Lint and fingers must be kept off the ball screw of a small motor-driven slide. The cover spans the slide from above while a carriage runs beneath and around it.

Origin: the slide's end, on its centre line, level with the tops of the two blocks that carry the cover. Those blocks are 82 mm wide and reach from x 0 to 13 and from 220 to 282. Each has two M3 threads, at x 6.5 and 275.5, y ±33. Between the blocks the slide's side walls end 19 mm below the block tops; the screw is 12 mm thick, with its axis 24 mm below them. A guard stands round the machine. The light curtain at its front stops the motor, but leaves the lowest 66 mm above the deck open.

The carriage's middle passes 2 mm below the block tops. Its arms rise at both sides, with inner faces at y ±42.5, and a plate joins them 8 mm above the block tops. Nothing may touch at any point of the travel, even with a hand leaning on the cover with 100 N. Ten a year, visible on the finished machine.

The carriage wraps round this strip, so gaps decide its section. At 82 mm wide it clears the arms by 1.5 mm each side; at 6 mm thick it clears the plate above by 2 mm.

The free span is 207 mm. A 100 N hand at mid-span bends it by F L³ / 48 E I = 0.18 mm, with I = 82 × 6³ / 12, so the 2 mm gap below is safe.

Any raised screw head would eat into the gap under the plate. I use four countersunk M3 screws, flush with the top, one near each corner.

The two long upper edges are rounded to 4 mm, since this is a part people see and touch. It is 282 mm long, flush with the slide at both ends, milled from 6061 plate in one set-up and anodised.

The strip keeps lint and fingers off the screw only from above. Along each side it leaves a slot 19 mm high between wall and cover, through which a finger reaches the screw 35 mm in from the cover's edge. The cover can't close these slots, because the carriage's arms pass through them. So I ask two neighbours for help.

The guard's designer is asked for a fixed strip 55 mm high across the whole front, to keep hands out while the motor runs. It is screwed to the deck after the guard, just behind the plugs under the light curtain; at 60 mm it would hit the curtain's end caps. Of the 66 mm it leaves 11 mm open, and as it stands 8 mm behind the light beams, the slot between them is √(11² + 8²) = 14 mm wide. ISO 13857 asks for 120 mm of distance behind such a slot, and the screw lies over 250 mm behind it.

Lint can still drift in from the sides, and the wipers of the ball nut only keep it out of the nut, not off the screw. So the slide body's designer is asked for a brush strip 207 mm long in each side wall, glued flush into a groove 3 mm wide and 4 mm deep, with soft bristles 19 mm long that reach up to the cover. The arms pass 2 mm above the walls and bend the bristles over, so still no solid parts touch. The brush must be thin for that: 20 nylon bristles to the millimetre, each 0.1 mm thick, take up 20 × 0.00785 × 19 = 3 mm² when bent over, and the gap above the 8 mm wall has 16 mm². A finger can still push through the bristles, but only with the motor stopped.

The cover suits both with its plain underside, so the model below is the cover alone. It still lacks the guard's strip and both brushes: until they are fitted, fingers and lint reach the screw from the sides, and the motor must not run.

The model, in FreeCAD:

```python
"""Slide cover."""

import FreeCAD as App
import Part
from FreeCAD import Vector

CLEARANCE = {3: 3.4, 4: 4.5, 5: 5.5, 6: 6.6}
COUNTERSINK = 2.24  # across an ISO 10642 head, in thread diameters
SLIDE_L = 282
SLIDE_W = 82
COVER_T = 6
COVER_R = 4
COVER_SCREW_IN, COVER_SCREW_Y = 6.5, 33
DOWN = Vector(0, 0, -1)


def countersunk(m, through, point, way):
    head_r, hole_r = COUNTERSINK * m / 2, CLEARANCE[m] / 2
    head = Part.makeCone(head_r, hole_r, head_r - hole_r, point, way)
    hole = Part.makeCylinder(hole_r, through, point, way)
    return head.fuse(hole)


COVER_SCREWS = [(x, s * COVER_SCREW_Y) for x in (COVER_SCREW_IN, SLIDE_L - COVER_SCREW_IN) for s in (-1, 1)]

cover = Part.makeBox(SLIDE_L, SLIDE_W, COVER_T, Vector(0, -SLIDE_W / 2, 0))
long_top_edges = [
    e for e in cover.Edges
    if abs(e.CenterOfMass.z - COVER_T) < 1e-6 and abs(e.Length - SLIDE_L) < 1e-6
]
cover = cover.makeFillet(COVER_R, long_top_edges)
for x, y in COVER_SCREWS:
    cover = cover.cut(countersunk(3, COVER_T, Vector(x, y, COVER_T), DOWN))

result = cover.removeSplitter()
Part.show(result)
```
